Grip is what limits this pipe crawler's pull, so the tyre matters. It rolls at 120 mm diameter in wet concrete and clay pipes with grease and grit, from 400 mm bore upward.

The aluminium rim, measured from the tyre's inner edge outward, is 100 mm across from 0 to 20, with a groove of 97 mm from 10 to 16. It then tapers to 86 mm at 34, where the wheel ends. The tyre's inner edge stands 84 mm from the vehicle's middle.

A wheel may carry 88 N and drive with up to 183 N at its rim. It also scrubs sideways when the vehicle steers. The tyre may not come loose from the rim. We need 360 a year, and one simple mould is available.

Grease rules out natural rubber, so I take NBR. The rim is blasted and coated with a bonding agent for NBR, as the rubber wouldn't stick to bare aluminium. It is compression moulded straight onto the rim and vulcanised there; the rubber also fills the rim's groove, which holds it sideways. Against turning only the bond holds it: 183 N at 60 mm radius is 220 N at the rim's 50 mm, or 0.035 N/mm² on the 6200 mm² of its straight part alone, which is little for such a bond.

The shape follows the smallest pipe. Where the tread ends, 98 mm from the vehicle's middle, the wall of a 400 mm pipe slopes asin(98/200) = 29 degrees. At the tyre's outer edge it slopes 36. The tread is therefore flat only to 14 mm, and the shoulder then falls at 35 degrees to 92 mm diameter. In that pipe the shoulder lies close to the wall, while in larger ones more of the flat tread comes to bear.

Thirty-six grooves, 3 mm deep, give grease and silt somewhere to go. They are about 3.7 mm wide at the tread, narrow inward, and run out over the shoulder. Under them 7 mm of rubber remains at the flat tread, and about 3.5 mm on the shoulder.

CAD program (build123d, mm):

```python
"""Tyre."""

from functools import cache
from build123d import *

TYRE_R = 60
TYRE_WIDTH = 34
TREAD_WIDTH = 14
TYRE_LIP_D = 92
TREAD_GROOVES, TREAD_DEPTH, TREAD_GAP = 36, 3, 3.4
RIM_D, RIM_WIDTH, DISH_D = 100, 20, 85
RIM_GROOVE_D, RIM_GROOVE = 97, (10, 16)  # keys the tyre, which is vulcanised on


def outline(corners, plane=Plane.XY):
    """A polygon whose corners may have a radius as their third number."""
    with BuildSketch() as sketch:
        Polygon(*[c[:2] for c in corners], align=None)
        for x, y, r in (c for c in corners if len(c) == 3):
            fillet(sketch.vertices().sort_by_distance((x, y, 0))[0], r)
    return plane * sketch.sketch


def turned(profile):
    """Revolves corners (diameter, z) about Z."""
    revolve(outline([(d / 2, z) for d, z in profile], Plane.XZ), Axis.Z)


TYRE_SEAT = [(RIM_D, 0), (RIM_D, RIM_GROOVE[0]), *[(RIM_GROOVE_D, z) for z in RIM_GROOVE], (RIM_D, RIM_GROOVE[1]), (RIM_D, RIM_WIDTH), (DISH_D + 1, TYRE_WIDTH)]


@cache
def make_tyre():
    root = TYRE_R - TREAD_DEPTH
    with BuildPart(mode=Mode.PRIVATE) as gap:
        extrude(outline([(root, -1), (TYRE_R + 1, -1), (TYRE_R + 1, TYRE_WIDTH), (TYRE_LIP_D / 2 + 0.6, TYRE_WIDTH), (root, TREAD_WIDTH - 1)], Plane.XZ), TREAD_GAP, both=True)
        extrude(outline([(TYRE_LIP_D / 2, -0.4), (TYRE_R + 2, -TREAD_GAP * 0.6), (TYRE_R + 2, TREAD_GAP * 0.6), (TYRE_LIP_D / 2, 0.4)]), 2 * TYRE_WIDTH, both=True, mode=Mode.INTERSECT)
    with BuildPart() as tyre:
        turned(TYRE_SEAT + [(TYRE_LIP_D, TYRE_WIDTH), (2 * TYRE_R, TREAD_WIDTH), (2 * TYRE_R, 1.5), (2 * TYRE_R - 3, 0)])
        with PolarLocations(0, TREAD_GROOVES, start_angle=180 / TREAD_GROOVES):
            add(gap.part, mode=Mode.SUBTRACT)
    return tyre.part


result = make_tyre()
```
